Base plate of a 50 kg indoor robot; 100 a year. Datum: centre of its underside, 80 mm above the floor; x left, y rearward, in mm.
- Lies inside a drum of 531 bore, whose six brackets run down past the plate's edge on a 521.6 circle.
- Castors: M6, 48 square, at (0, ±206) and (±153, ±138).
- Wheels 170 × 50 at x ±200, axles 5 above datum; brakes reach in to x ±169. Carriers, 40 × 52 at x ±147, dip through, with moving leads inboard.
- Guide posts: 9 mm spigots at (±147, ±48).
- Column: M6 at x ±30 and ±88, y −14 and 72; brings 117 N m fore and aft.
- Battery: M5 at (±108, 144 and 160).
- M4: drum (251, ±12), repeated every 60°; driver (±70, −50 and −110); deck (±92, −48 and −120); hood (±55, −135); dock (±34, 235); feet (±63, 214 and 240).
- Slot floor: M4 from below at (±45, −245), (±170, −182).
- Scanner: M3 from below on a 61 circle at (0, −205), under a castor.
- Drop sensors: M3 pairs, 24 apart, at (±90, 232), (±70, −240) and 250 out, 62° either side of the front; leads pass up.

Nearly everything bolts to this plate, so it is one flat sheet of S235 steel, laser cut. At 6 mm thick it takes M6 threads directly, without nuts.

The disc is 520 mm across, which leaves 5.5 mm to the drum and 0.8 mm to its brackets. Each wheel has a window with 4 mm before and behind the tyre, 4 mm to the brake and 7 mm outboard. A bay in the window clears the carrier, and a notch inboard of it lets the leads follow the wheel.

Between the two notches a strip 206 mm wide remains. Along the column's front screws it loses four 6 mm holes. If it took the 117 N m alone, the stress would be 117,000 / (182 × 6² / 6) = 107 MPa, under half of yield.

The post holes are reamed to 9 mm, since they set the guides' spacing. The scanner's holes are countersunk underneath, so that the castor's plate lies flat over the screws.

The part in FreeCAD (millimetres):

```python
"""Chassis. Each wheel's window has a bay for the carrier's keel, and a notch inboard of it in which the motor's leads follow the springing."""

import math
import FreeCAD as App
import Part
from FreeCAD import Vector

SIDES = (1, -1)
CLEAR = {2.2: 2.4, 2.9: 3.2, 3: 3.4, 4: 4.5, 5: 5.5, 6: 6.6}  # clearance holes
SINK = {3: 6.8, 4: 9}  # countersinks for ISO 10642


def sin(angle):
    return math.sin(math.radians(angle))


def cos(angle):
    return math.cos(math.radians(angle))


def turned(angle):
    return App.Placement(Vector(0, 0, 0), App.Rotation(Vector(0, 0, 1), angle))


def at(x, y):
    return App.Placement(Vector(x, y, 0), App.Rotation())


def grid(x, y, centre=(0, 0)):
    return [(centre[0] + i * x / 2, centre[1] + j * y / 2) for i in SIDES for j in SIDES]


def ring(d, count=4, start=45, centre=(0, 0)):
    return [(centre[0] + d / 2 * cos(start + k * 360 / count), centre[1] + d / 2 * sin(start + k * 360 / count)) for k in range(count)]


def paired(*points):
    return [(side * x, y) for side in SIDES for x, y in points]


CASTOR_PITCH = 48
CASTOR_R, CASTOR_SPREAD = 206, 48  # they swivel 4 clear of the drum, and between its brackets
CASTORS = [(0, side * CASTOR_R) for side in SIDES] + grid(2 * CASTOR_R * sin(CASTOR_SPREAD), 2 * CASTOR_R * cos(CASTOR_SPREAD))  # two in line against stops and pushes on the screen, four wide against a push from the side
TIP_X = 63
TIP_SCREWS = [(0, 214), (0, 240)]
CHASSIS_R, CHASSIS_T = 260, 6
TRACK, WHEEL_D, WHEEL_W = 400, 170, 50
BRAKE_T = 16
BRAKE_SEAT = -15
CARRIER_X = 147
CARRIER_W = 40
KEEL_W = 50
LEAD_NOTCH = (22, 56)
POST_PITCH = 96
SPIGOT_D = 9
POSTS = [(0, side * POST_PITCH / 2) for side in SIDES]
BRACKET_ANGLES = range(0, 360, 60)
BRACKET_SCREWS = [(251, 12), (251, -12)]
LIDAR_Y, LIDAR_SCREWS = -205, ring(61, 4, 0)
HOOD_SCREWS = paired((55, -135))
FLOOR_POSTS = paired((45, -245), (170, -182))
CLIFF_PITCH = 24
CLIFF_LEAD = (0, -15)
LEAD_HOLE = 10
FLANK_R = 250
FLANK_ANGLE = 62
CLIFFS = [at(x, y) * turned(180 if y < 0 else 0) for x, y in paired((90, 232), (70, -240))] + [turned(180 + side * FLANK_ANGLE) * at(0, FLANK_R) for side in SIDES]  # on any forward course, one meets an edge before a wheel does
BATTERY_Y = 152
STRAP_SCREWS = grid(216, 16, (0, BATTERY_Y))
DOCK_SCREWS = paired((34, 235))
DRIVER_Y = -80
DRIVER_SCREWS = grid(140, 60, (0, DRIVER_Y))
DECK_POSTS = grid(184, 72, (0, -84))
FOOT_SCREWS = paired((30, -14), (88, -14), (30, 72), (88, 72))


def holes(points, d):
    """Round holes through the plate."""
    return [Part.makeCylinder(d / 2, CHASSIS_T + 2, Vector(x, y, -1)) for x, y in points]


def sunk(points, d, depth=8):
    """Countersunk holes for screws of size d, with their heads at the underside."""
    deep = (SINK[d] - CLEAR[d]) / 2
    head = Part.makeCone(SINK[d] / 2 + 1, CLEAR[d] / 2, deep + 1, Vector(0, 0, -1))
    tool = head.fuse(Part.makeCylinder(CLEAR[d] / 2, depth - deep, Vector(0, 0, deep)))
    return [tool.translated(Vector(x, y, 0)) for x, y in points]


def spots(points, frame):
    return [tuple(frame.multVec(Vector(x, y, 0)))[:2] for x, y in points]


def moved(points, by):
    return [(x + by[0], y + by[1]) for x, y in points]


def outline(points, r):
    """A polygonal cutter through the plate, with its corners rounded."""
    corners = [Vector(x, y, -1) for x, y in points]
    prism = Part.Face(Part.makePolygon(corners + corners[:1])).extrude(Vector(0, 0, CHASSIS_T + 2))
    return prism.makeFillet(r, [e for e in prism.Edges if e.BoundBox.ZLength > CHASSIS_T])


CASTOR_HOLES = [p for centre in CASTORS for p in grid(CASTOR_PITCH, CASTOR_PITCH, centre)]
POST_HOLES = [p for side in SIDES for p in moved(POSTS, (side * CARRIER_X, 0))]
BRACKET_HOLES = [(x * cos(a) - y * sin(a), x * sin(a) + y * cos(a)) for a in BRACKET_ANGLES for x, y in BRACKET_SCREWS]
CLIFF_HOLES = [p for cliff in CLIFFS for p in spots(paired((CLIFF_PITCH / 2, 0)), cliff)]
CLIFF_LEADS = [p for cliff in CLIFFS for p in spots([CLIFF_LEAD], cliff)]
LIDAR_HOLES = moved(LIDAR_SCREWS, (0, LIDAR_Y))
TIP_HOLES = [p for side in SIDES for p in moved(TIP_SCREWS, (side * TIP_X, 0))]

keel, inner, outer, reach = CARRIER_X - CARRIER_W / 2 - 2, TRACK / 2 + BRAKE_SEAT - BRAKE_T - 4, (TRACK + WHEEL_W) / 2 + 7, WHEEL_D / 2 + 4
bay, (wide, long) = KEEL_W / 2 + 4, LEAD_NOTCH
window = [(inner, bay), (inner, reach), (outer, reach)]
window += [(x, -y) for x, y in window[::-1]] + [(keel, -bay), (keel, -long), (keel - wide, -long), (keel - wide, bay)]

cutters = [outline([(side * x, y) for x, y in window], 4) for side in SIDES]
cutters += holes(FOOT_SCREWS + CASTOR_HOLES, 6)
cutters += holes(STRAP_SCREWS, 5)
cutters += holes(BRACKET_HOLES + HOOD_SCREWS + DOCK_SCREWS + DRIVER_SCREWS + DECK_POSTS + TIP_HOLES, 4)
cutters += holes(CLIFF_HOLES, 3)
cutters += holes(POST_HOLES, SPIGOT_D)
cutters += holes(FLOOR_POSTS, CLEAR[4])
cutters += holes(CLIFF_LEADS, LEAD_HOLE)
cutters += sunk(LIDAR_HOLES, 3)  # flush under the front castor's plate
chassis = Part.makeCylinder(CHASSIS_R, CHASSIS_T).cut(cutters)

result = chassis
Part.show(result)
```
